A 5 kg battery, 142 mm wide, 231 long and 102 high, slides into a robot from the rear and plugs itself in. The tray holds and guides it under the frame. Heights are from the floor, lengths from the drive axle. The frame plate's underside is at 140 mm, with M5 threads 85 mm each side of the centre line at 110, 205 and 300 mm. The connector, centred at 80 mm height, needs an opening of 34 x 16 mm and two M3 screws 24 mm each side, on a wall 80 mm behind the axle. A door closes the rear at 318 mm. Below 70 mm height the castors sweep to 77 mm from the centre line, and nothing may hang lower than 20 mm. 1,000 a year.

The room is narrow: 142 mm of battery between castors that come within 77 mm of the centre line. Thin walls win, so I fold the tray from 2 mm DC01 sheet. Outside it is 148 mm wide and inside 144, which gives the battery 1 mm each side and still clears the castors by 3.

The section is a hat. Its floor lies 23 mm above the ground, and its flanges meet the frame plate and take six M5 screws from below. The plate covers most of the top, so there is no lid. The battery's top stays 13 mm below it.

At the front a 90 mm wide tab bends up to a height of 103 mm and carries the connector. Its two screws are countersunk from the battery's side, so nothing stands in the way of the pack. The rear is open, and its edge is the stop for the door. All bends have a 2 mm inside radius. Laser cutting suits 1,000 a year without tooling.

The model, in build123d:

```python
"""Battery tray."""

from build123d import *

CLEAR = {2.5: 2.9, 3: 3.4, 4: 4.5, 5: 5.5, 6: 6.6, 8: 9, 10: 11}
SUNK = 2.24  # ISO 10642 head, in diameters
MAIN_Z = 140
MAIN_REAR = 318
CLEARANCE, SHEET = 23, 2
TRAY_WIDTH, TRAY_FLANGE_X, TRAY_FRONT, TRAY_TAB = 148, 92, 80, 80
TRAY_SCREWS = [(x, y) for y in (110, 205, 300) for x in (-85, 85)]
SOCKET_Z, SOCKET_SCREWS = 80, (-24, 24)


def level(z, places):
    return [(x, y, z) for x, y in places]


def folded(plane, points, thickness, radius):
    """The edge of a bent sheet: one face runs through the points, the metal lies to their left."""
    line = [Vector(*p) for p in points]
    ways = [(b - a).normalized() for a, b in zip(line, line[1:])]
    lefts = [Vector(-way.Y, way.X) for way in ways]
    other = [p + (a + b) * (thickness / (1 + a.dot(b))) for p, a, b in zip(line, lefts[:1] + lefts, lefts + lefts[-1:])]
    with BuildSketch(plane) as edge:
        with BuildLine():
            Polyline(line + other[::-1], close=True)
        make_face()
        for k in range(1, len(line) - 1):
            inner, outer = (other[k], line[k]) if ways[k - 1].cross(ways[k]).Z > 0 else (line[k], other[k])
            for corner, size in ((inner, radius), (outer, radius + thickness)):
                fillet(edge.vertices().sort_by_distance(corner)[0], size)
    return edge.sketch


def countersunk(size):
    CounterSinkHole(CLEAR[size] / 2, SUNK * size / 2, counter_sink_angle=90)


half, start = TRAY_WIDTH / 2, TRAY_FRONT + 8
with BuildPart() as tray:
    hat = [(-TRAY_FLANGE_X - 4, MAIN_Z - SHEET), (-half, MAIN_Z - SHEET), (-half, CLEARANCE), (half, CLEARANCE), (half, MAIN_Z - SHEET), (TRAY_FLANGE_X + 4, MAIN_Z - SHEET)]
    extrude(folded(Plane.XZ.offset(-start), hat, SHEET, SHEET), amount=MAIN_REAR - start, dir=(0, 1, 0))
    extrude(folded(Plane.YZ, [(TRAY_FRONT, CLEARANCE + TRAY_TAB), (TRAY_FRONT, CLEARANCE), (start + 10, CLEARANCE)], SHEET, SHEET), amount=45, both=True)
    with Locations(*level(MAIN_Z, TRAY_SCREWS)):
        Hole(CLEAR[5] / 2, 5)
    with Locations(Location((0, TRAY_FRONT + SHEET, SOCKET_Z), (-90, 0, 0))):
        Box(34, 16, 10, mode=Mode.SUBTRACT)
        with Locations(*[(x, 0) for x in SOCKET_SCREWS]):
            countersunk(3)

result = tray.part
```
